Design the support that ties the back of a 14 kg rack unit to a rear post, yet stays on the post when the unit is drawn out forwards. The unit carries a channel from 166.5 to 600 mm behind the front posts, with a gap 2.6 mm wide centred 222 mm from the rack's mid-plane and 41.1 mm high with rounded ends; its outer side is open over the middle 33.5 mm of height and ends 224.5 mm out. The post stands 600 to 798 mm behind the front one and has holes 232.55 mm from the mid-plane, at mid-height and 15.875 mm above and below, for M5 or M6. Each support takes up to 58 N up or down, and 8,000 are made a year, for use on either side.

This is a long flat strip with a rack ear bent out at its rear end, laser-cut from 2 mm mild steel and powder-coated. The strip is 39.3 mm high, so its square edges clear the channel's rounded ends.

At the ear it narrows to a neck of 32.5 mm, which passes through the 33.5 mm opening. The ear itself starts 225 mm out, clear of the channel, so the bracket can also slide forward with its ear beside the unit.

From end to ear it is 412 mm long. With the post at 798 mm, 212 mm stays in the channel and 198 mm stands free. There 58 N gives 11.5 N m at the neck, and 11,500 / 352 = 33 MPa. Three slots of 10 x 6.8 mm take either screw size and some error in post spacing. The shape is symmetrical about mid-height, so it turns over for the other side.

CAD program (OpenSCAD, mm):

```openscad
// Rear bracket. It stays on the rear post, and the unit slides on and off it from the front.

$fn = 96;

HEIGHT = 43.5;
EAR_Y = 241.3;
RACK_HOLE_Y = 232.55;
RACK_PITCH = 15.875;
MID = HEIGHT / 2;
SHEET = 1.2;
PLATE = 2;
FRAME_Y = 219.5;
GUIDE_X = 166.5;
GUIDE_GAP = 2.6;
GUIDE_LIP = 5;
BRACKET_X = GUIDE_X + 1.5;
BRACKET_Y = FRAME_Y + SHEET + (GUIDE_GAP + PLATE) / 2;
REAR_EAR_X = 578;
BEND_R = 1;
EAR_R = 1.5;
eps = 0.01;

function pm(v) = [-v, v];

// Points on an arc about c, from angle a to angle b.
function arc(c, r, a, b, n = 24) =
    [for (i = [0:n]) let (t = a + (b - a) * i / n) c + r * [cos(t), sin(t)]];

// A block between two values on each axis.
module box(xs, ys, zs) {
    translate([xs[0], ys[0], zs[0]])
        cube([xs[1] - xs[0], ys[1] - ys[0], zs[1] - zs[0]]);
}

module slot2D(length, width) {
    hull()
        for (x = pm((length - width) / 2))
            translate([x, 0]) circle(d = width);
}

// A rack ear with three slots, EIA-310.
module ear(x, start) {
    translate([x, 0, 0])
        rotate([90, 0, 90])
            linear_extrude(PLATE)
                difference() {
                    hull() {
                        translate([start, -MID]) square([1, HEIGHT]);
                        for (z = pm(MID - EAR_R))
                            translate([EAR_Y - EAR_R, z]) circle(r = EAR_R);
                    }
                    for (i = [-1:1])
                        translate([RACK_HOLE_Y, i * RACK_PITCH]) slot2D(10, 6.8);
                }
}

module bend() {
    centre = [REAR_EAR_X - BEND_R, BRACKET_Y + BEND_R];
    linear_extrude(2 * (MID - GUIDE_LIP - 0.5), center = true)
        polygon(concat(
            [[REAR_EAR_X, BRACKET_Y + 3]],
            arc(centre, BEND_R, 0, -90),
            [
                [REAR_EAR_X - 4, BRACKET_Y],
                [REAR_EAR_X - 4, BRACKET_Y - PLATE]
            ],
            arc(centre, BEND_R + PLATE, -90, 0),
            [[REAR_EAR_X + PLATE, BRACKET_Y + 3]]
        ));
}

module hole() {
    translate([BRACKET_X + 13, BRACKET_Y + eps, 0])
        rotate([90, 0, 0])
            cylinder(h = PLATE + 2 * eps, r = 3 / 2);
}

module bracket() {
    difference() {
        union() {
            bend();
            box([BRACKET_X, REAR_EAR_X - 3], [BRACKET_Y - PLATE, BRACKET_Y], pm(MID - 2.1));
            ear(REAR_EAR_X, BRACKET_Y + 2);
        }
        hole();
    }
}

bracket();
```
